Two jaws at the nose of a screwdriver catch a screw blown in from behind, hold it ready, and open when the bit pushes it through.

Datum: the bit's axis, level with the pivots; forward is toward the screw.
- Screw: M3 x 10, head 5.6 mm. Its tip must show, for aiming. Bit: 4 mm.
- The pivot is 10 mm above the axis (below, for the second jaw): a 2.97 mm pin, 12.5 mm long, through an ear 5 mm wide and 7 mm long, its end rounded about the pivot.
- Between the jaws is a block 10 mm square that ends 18 mm forward. Screws leave it by a 6.1 mm bore, and the air must escape there.
- A spring, 3.2 mm across, presses outward 9.5 mm behind the pivot: 7.5 N when its outer end is 9.5 mm from the axis. An M2 screw from outside keeps it in place.
- The jaws may reach 40 mm forward.
- 10,000 screws a shift. 2,400 jaws a year; both alike.

The shape is all slopes and pockets, with few surfaces that need precision, so I cast it in stainless 420. Then the pivot and the M2 hole are drilled, the tip is hardened to 50 HRC against wear, and the pivot is ground.

Each jaw holds half of a channel, 7.3 mm at its mouth and 6.1 mm further on. It ends in a flat 30 degree ramp, not a cone: the head then pushes the jaw straight the way it swings. The head rests about 29 mm ahead of the pivot, so the spring holds it with 7.5 x 9.5 / 29 = 2.5 N. A 3.3 mm groove lets the shank through, and about 3 mm of it shows beyond the tip, 36 mm forward.

The jaw's heel stops 1.5 mm ahead of the block, where the air leaves. Shut, the jaw rests on the block. Its tail is relieved by 1.3 mm, which allows 5.8 degrees of swing, enough for head and bit. A 5.3 mm slot takes the ear.

The part in CadQuery (millimetres):

```python
"""Jaw. x runs backward along the bit's axis, from 10 mm ahead of the pivots; z points up. The seat is the block between the jaws."""

import math
import cadquery as cq

TRACK_GAP = 3.3  # passes the shank
FEED_BORE = 6.1  # passes the head
QUENCH_CORNER = 0.6  # inside corners of hardened pieces
SEAT_W = 10
SEAT_FRONT = -8
JAW_TIP, JAW_W, JAW_PIVOT, JAW_SPRING_X, JAW_SPRING_Z, JAW_TAIL_TOP, EAR_W = -26, 12.5, (10, 10), 19.5, (3.5, 9.5), 11.5, 5
PIVOT_BORE = 3
CAST_CORNER = 0.5
JAW_VENT, JAW_MOUTH = 1.5, 7.3  # the blast leaves between seat and jaws; their lead-in
JAW_UNDERSIDE = [(JAW_TIP, 0), (SEAT_FRONT - JAW_VENT, 0), (SEAT_FRONT - JAW_VENT, SEAT_W / 2, QUENCH_CORNER), (3, SEAT_W / 2),
                 (5, SEAT_W / 2 + 1.3, 2 * QUENCH_CORNER), (JAW_PIVOT[0] + 13, SEAT_W / 2 + 1.3)]
JAW_RAMP, JAW_LAND = 30, 1.7  # the flat ramp that the head stops on, and the land ahead of it
JAW_SPRING = (0.5, 3.2, 6, 7.4)  # 7.5 N with the jaws shut


def prism(corners):
    """An outline of corners (x, z) or (x, z, radius), over the width of the jaw."""
    body = (
        cq.Workplane("XZ", origin=(0, JAW_W / 2, 0))
        .polyline([c[:2] for c in corners])
        .close()
        .extrude(JAW_W)
    )
    for x, z, radius in (c for c in corners if len(c) == 3):
        body = body.edges(cq.NearestToPointSelector((x, 0, z))).fillet(radius)
    return body


def turned(outline):
    """A solid of revolution about x; outline: (along, diameter) from one end to the other."""
    corners = [(outline[0][0], 0), *[(s, d / 2) for s, d in outline], (outline[-1][0], 0)]
    return cq.Workplane("XY").polyline(corners).close().revolve(360, (0, 0, 0), (1, 0, 0))


def rise(run, angle):
    return run * math.tan(math.radians(angle))


def jaw_casting():
    """The upper jaw, shut; the lower one is the same piece turned over."""
    heel, tail, foot = JAW_UNDERSIDE[1][0], JAW_UNDERSIDE[-1][0], JAW_TIP + JAW_LAND

    # it ends in a flat ramp, so the head pushes the jaw straight the way it opens
    channel = turned([(JAW_TIP, FEED_BORE), (heel - 2.5, FEED_BORE), (heel, JAW_MOUTH)]).intersect(
        prism([(foot, 0), (heel, 0), (heel, rise(heel - foot, JAW_RAMP))])
    )
    track = cq.Workplane("YZ", origin=(JAW_TIP, 0, 0)).circle(TRACK_GAP / 2).extrude(heel - JAW_TIP)
    ear_slot = (
        cq.Workplane("XY", origin=(JAW_PIVOT[0], 0, SEAT_W / 2))
        .box(10, EAR_W + 0.3, 14 - SEAT_W / 2, centered=(True, True, False))
        .edges("|Z")
        .fillet(0.8)
    )
    spring_pocket = (
        cq.Workplane("XY", origin=(JAW_SPRING_X, 0, JAW_SPRING_Z[1]))
        .circle(JAW_SPRING[1] / 2 + CAST_CORNER)
        .extrude(-4)
        .faces(">Z")
        .edges()
        .fillet(CAST_CORNER)
    )

    plan = (
        cq.Workplane("XY")
        .polyline([(JAW_TIP, -3), (-12, -JAW_W / 2), (tail, -JAW_W / 2), (tail, JAW_W / 2), (-12, JAW_W / 2), (JAW_TIP, 3)])
        .close()
        .extrude(14)
    )
    return (
        prism([*JAW_UNDERSIDE, (tail, JAW_TAIL_TOP), (17, JAW_TAIL_TOP, QUENCH_CORNER), (15.5, 14), (2, 14), (-3, 10, 2 * QUENCH_CORNER), (-12, 8), (JAW_TIP, 3.2)])
        .intersect(plan)
        .intersect(turned([(JAW_TIP, 7), (-2, 30), (0, 40), (tail, 40)]))
        .cut(channel)
        .cut(track)
        .cut(ear_slot)
        .cut(spring_pocket)
    )


pivot_bore = (
    cq.Workplane("XZ", origin=(JAW_PIVOT[0], JAW_W / 2, JAW_PIVOT[1]))
    .circle(PIVOT_BORE / 2)
    .extrude(JAW_W)
)
spring_hole = cq.Workplane("XY", origin=(JAW_SPRING_X, 0, JAW_SPRING_Z[1])).circle(1).extrude(4)

result = jaw_casting().cut(pivot_bore).cut(spring_hole)
```
